Please design the body that joins a small spindle to its motor. There are two in a machine, left and right, and one part should serve both: 600 a year.

Datum: the spindle's axis, at the upper face of a 12 mm plate; z up.

- Plate: bore 38.15 right through, four M4 threads on a 47.14 square.
- Bearings: a 6201 (32 across) from z = -13.4 to -3.4, which fixes the spindle along its axis; a 6001 (28 across) from -35.4 to -27.4, which floats. A wave washer under it, 1.4 high when fitted, preloads both.
- A locknut 22 across turns between z = -39.4 and -35.4, and a coupling 19 across between -66 and -41.
- Motor: 56.4 square, pilot 38.1, mounting face at z = -79, holes on the same square.
- A key must reach the coupling's lower screw at z = -62 from the left on one station and from the front on the other.

The two bearings have to share one axis, so both seats, the spigot and the circlip groove are cut in a single clamping. The blank is 6061-T6 square bar, 57 across to match the motor, and 67 long below the plate.

A 38.1 spigot fills the plate's bore. Inside it, the 6201 sits in a 32 seat between a step and a circlip, with 0.1 of play that the washer's preload takes up against the circlip. The groove leaves a 2.2 wall in the spigot. The 28 seat behind it ends at a shoulder 1.4 below the 6001, which is the washer's room. The neck there is 24, so the locknut turns free. Below, a 28 bore clears the coupling by 4.5.

A 38.15 recess, 2 deep, centres the motor. Four 4.5 holes run the full length, so long M4 screws clamp motor, housing and plate together. Two 6.5 holes, a quarter turn apart, let the key in on either station.

The part in build123d (millimetres):

```python
"""Spindle housing. The nose bearing lies between a shoulder and the circlip; the rear one floats, and a wave washer behind it preloads both. The coupling takes up the 0.025 by which the motor may lie off, as its pilot has 0.05 of play."""

import math
from build123d import *

SIDES = (-1, 1)  # left and right station
MOTOR_HOLES = 47.14
MOTOR_FLANGE = 5
PILOT_BORE, LEAD_IN = 38.15, 0.5
SPINDLE_BEARING = (12, 17.1, 17.7, 28, 8)
NOSE_BEARING = (12, 18.4, 19, 32, 10)
TILT_PLATE_T = 12
SPIGOT_D, HOUSING_SIZE, HOUSING_END, HOUSING_NECK, HOUSING_ROOM, HOUSING_R = 38.1, 57, -79, 24, 28, 4
SPINDLE_FRONT = -3.4
SPACER_L = 14
NOSE_SEAT, NOSE_FLOAT = SPINDLE_FRONT - NOSE_BEARING[4], 0.1
SPINDLE_REAR = NOSE_SEAT - SPACER_L - SPINDLE_BEARING[4]
CIRCLIP_D, CIRCLIP_T, CIRCLIP_GROOVE = 33.7, 1.2, 1.3  # DIN 472 for a 32 bore
CIRCLIP_TOP = SPINDLE_FRONT + CIRCLIP_T
WAVE_H = 1.4
COUPLING_SCREW_ZS = (-45, -62)
FLAT_TURN = {-1: 270, 1: 180}
PITCH = {3: 0.5, 4: 0.7, 5: 0.8, 6: 1, 8: 1.25}
CLEAR = {3: 3.4, 4: 4.5, 5: 5.5, 6: 6.6, 8: 9}
COUNTERBORE = {3: 6.2, 4: 8, 5: 9.5, 6: 11, 8: 14}
UP = (0, 0, 1)
DOWN = (0, 0, -1)
RIGHT = (1, 0, 0)
ON_BASE, CUT = (Align.CENTER, Align.CENTER, Align.MIN), Mode.SUBTRACT


def facing(origin, z):
    return Plane(origin=origin, z_dir=z).location


def corners(dx, dy, z=0, x=0, y=0):
    return [(x + i * dx / 2, y + j * dy / 2, z) for i in SIDES for j in SIDES]


def rod(d, z, mode=Mode.ADD):
    """A cylinder between these heights, in the part being built."""
    with Locations((0, 0, min(z))):
        Cylinder(d / 2, abs(z[1] - z[0]), align=ON_BASE, mode=mode)


def outline(*points, mode=Mode.ADD):
    """A polygon through these points, in the sketch being drawn."""
    area = sum(a[0] * b[1] - a[1] * b[0] for a, b in zip(points, points[1:] + points[:1]))
    Polygon(*(points if area > 0 else points[::-1]), align=None, mode=mode)


def half_section(*points):
    """The (diameter, z) outline of a round piece, to revolve about z."""
    with BuildSketch(Plane.XZ) as half:
        outline(*[(d / 2, z) for d, z in points])
    return half.sketch


def window(plane, at, size, r=None):
    """A rounded window; without r its ends are round."""
    with BuildSketch(plane) as shape:
        with Locations(*at):
            if r:
                RectangleRounded(*size, r)
            else:
                SlotOverall(max(size), min(size), rotation=90 * (size[1] > size[0]))
    return shape.sketch


def pilot_bore(z):
    """The bore for a motor's or a housing's pilot, with its lead-in at z[0]."""
    step = math.copysign(LEAD_IN, z[1] - z[0])
    rod(PILOT_BORE, z, CUT)
    with Locations(facing((0, 0, z[0]), (0, 0, step))):
        Cone(PILOT_BORE / 2 + LEAD_IN, PILOT_BORE / 2, LEAD_IN, align=ON_BASE, mode=CUT)


class Screws:
    """A pattern of like screws: heads on `seats`, shanks along `way`, `grip` to where the thread begins.

    The housing's four holes for the motor's screws are cut from it.
    """

    def __init__(self, head, d, length, grip, way, seats, washer=False):
        self.head, self.d, self.length, self.grip, self.washer = head, d, length, grip, washer
        self.spots = [(Vector(seat), Vector(way)) for seat in seats]
        self.name = f"Clinch stud M{d}x{length}" if head == "Stud" else f"{head} screw M{d}x{length}"

    def moved(self, spots):
        twin = Screws(self.head, self.d, self.length, self.grip, DOWN, [], self.washer)
        twin.spots = spots
        return twin

    def at(self, *frames):
        return self.moved([((f * Pos(seat)).position, (f * Pos(seat + way)).position - (f * Pos(seat)).position) for f in frames for seat, way in self.spots])

    def on(self, side):
        """The pattern as drawn for the right, or mirrored for the left."""
        return self.moved([(Vector(side * p.X, p.Y, p.Z), Vector(side * w.X, w.Y, w.Z)) for p, w in self.spots])

    def twice(self):
        return self.moved(self.on(-1).spots + self.spots)

    @property
    def places(self):
        return [facing(seat, -way) for seat, way in self.spots]

    @property
    def nuts(self):
        return [facing(seat + way * self.grip, way) for seat, way in self.spots]

    def clear(self, sink=0):
        """Clearance holes, counterbored `sink` deep, or countersunk for sunk heads."""
        with Locations(*self.places):
            rod(CLEAR[self.d], (-self.grip, 0), CUT)
            if sink:
                rod(COUNTERBORE[self.d], (0, sink), CUT)
            if self.head == "Sunk":
                rim, bore = 1.12 * self.d, CLEAR[self.d] / 2
                Cone(bore, rim, rim - bore, align=(Align.CENTER, Align.CENTER, Align.MAX), mode=CUT)

    def clinch(self, d, start, sheet):
        """Holes for clinch studs or nuts, in the sheet that begins `start` under the heads."""
        with Locations(*self.places):
            rod(d, (-start - sheet, -start), CUT)

    def tap(self, through=0):
        """Tapped holes through a wall of that thickness, or blind: 1.5 pitches past the tip, and drilled 2 pitches deeper."""
        pitch = PITCH[self.d]
        deep = through or math.ceil(2 * (self.length - self.grip + 1.5 * pitch)) / 2
        with Locations(*self.places):
            rod(self.d, (-self.grip - deep, -self.grip), CUT)
            if not through:
                rod(self.d - pitch, (-self.grip - deep - 2 * pitch, -self.grip - deep), CUT)


R_MOTOR_SCREWS = Screws("Cap", 4, 80, MOTOR_FLANGE - HOUSING_END - TILT_PLATE_T, UP, corners(MOTOR_HOLES, MOTOR_HOLES, HOUSING_END - MOTOR_FLANGE))

nose, rear, step, shoulder = NOSE_BEARING[3], SPINDLE_BEARING[3], NOSE_SEAT - NOSE_FLOAT, SPINDLE_REAR - WAVE_H
with BuildPart() as housing:
    extrude(window(Plane.XY.offset(HOUSING_END), [(0, 0)], (HOUSING_SIZE, HOUSING_SIZE), HOUSING_R), amount=-HOUSING_END - TILT_PLATE_T)
    revolve(half_section((0, -TILT_PLATE_T), (SPIGOT_D, -TILT_PLATE_T), (SPIGOT_D, 0), (0, 0)), Axis.Z)
    revolve(half_section((0, 0), (nose + 2 * LEAD_IN, 0), (nose, -LEAD_IN), (nose, step), (rear + 2 * LEAD_IN, step), (rear, step - LEAD_IN), (rear, shoulder),
                         (HOUSING_NECK, shoulder), (HOUSING_NECK, shoulder - 4), (HOUSING_ROOM, shoulder - 4), (HOUSING_ROOM, HOUSING_END), (0, HOUSING_END)), Axis.Z, mode=CUT)
    rod(CIRCLIP_D, (CIRCLIP_TOP - CIRCLIP_GROOVE, CIRCLIP_TOP), CUT)
    pilot_bore((HOUSING_END, HOUSING_END + 2))
    R_MOTOR_SCREWS.clear()
    with Locations(*[Rot(0, 0, turn) * facing((0, 0, COUPLING_SCREW_ZS[1]), RIGHT) for turn in FLAT_TURN.values()]):
        rod(6.5, (0, HOUSING_SIZE / 2), CUT)  # lets a key reach the coupling

result = housing.part
```
